Sintered nylon brackets on a robot arm are held to aluminium servo parts by M2.5 screws, and the nylon creeps if it is clamped. Design the small metal piece that takes the screw's clamp force, about 1,000 N, from head to servo: it sits in a 4.6 mm hole through a 2.3 mm nylon floor, at the bottom of a pocket 7.4 mm wide, under a head or washer up to 5 mm across, and must end flush with the floor's far face although the print scatters by up to 0.2 mm. Each arm has 20, so 2,000 a year.

A flanged tube does it: the screw squeezes the tube, and the flange keeps the nylon from lifting off. It is turned from 6061 bar, with shank, bore and flange finished in one chucking and then parted off.

The bore is 2.8 mm to clear the screw. The shank is 4.25 mm, which leaves a gap all round in the 4.6 mm hole. It is 2.5 mm long over a 2.3 mm floor, so there is also 0.2 mm under the flange. Epoxy fills both gaps while a flat plate, waxed so that it comes off, holds the sleeve flush. Pins on the plate hold the bores to the servo's hole pattern: loose in its hole, a sleeve could set 0.175 mm off centre, and the screw has only 0.15 mm of play a side. That bed takes up the print's scatter, though sideways only 0.175 mm of it, so a hole that is further out is first drilled to 4.8 mm. A knurl on the shank gives it grip.

The flange is 7 mm across, 0.2 mm a side inside the pocket, and 0.5 mm thick. At the foot a 0.15 mm chamfer leaves a ring of 3.95 over 2.8 mm, or 6.1 mm². 1,000 N gives 164 MPa there, which 6061-T6 carries without yielding.

The model, in build123d:

```python
"""Sleeve."""

from build123d import *

SLEEVE = dict(shank=4.25, bore=2.8, length=2.5, flange=7, edge=0.15)
SLEEVE_FLANGE_T = 0.5


def discs(points, d, plane=Plane.XY):
    with BuildSketch(plane) as sketch:
        with Locations(*points):
            Circle(d / 2)
    return sketch.sketch


ORIGIN = [(0, 0)]


def flanged_sleeve(shank, bore, length, flange, edge):
    """The flange's underside is z = 0. The shank's size is over its knurl, which is left off."""
    with BuildPart() as sleeve:
        extrude(discs(ORIGIN, shank), -length)
        chamfer(sleeve.edges().group_by(Axis.Z)[0], edge)
        extrude(discs(ORIGIN, flange), SLEEVE_FLANGE_T)
        Hole(bore / 2)
    return sleeve.part


result = flanged_sleeve(**SLEEVE)
```
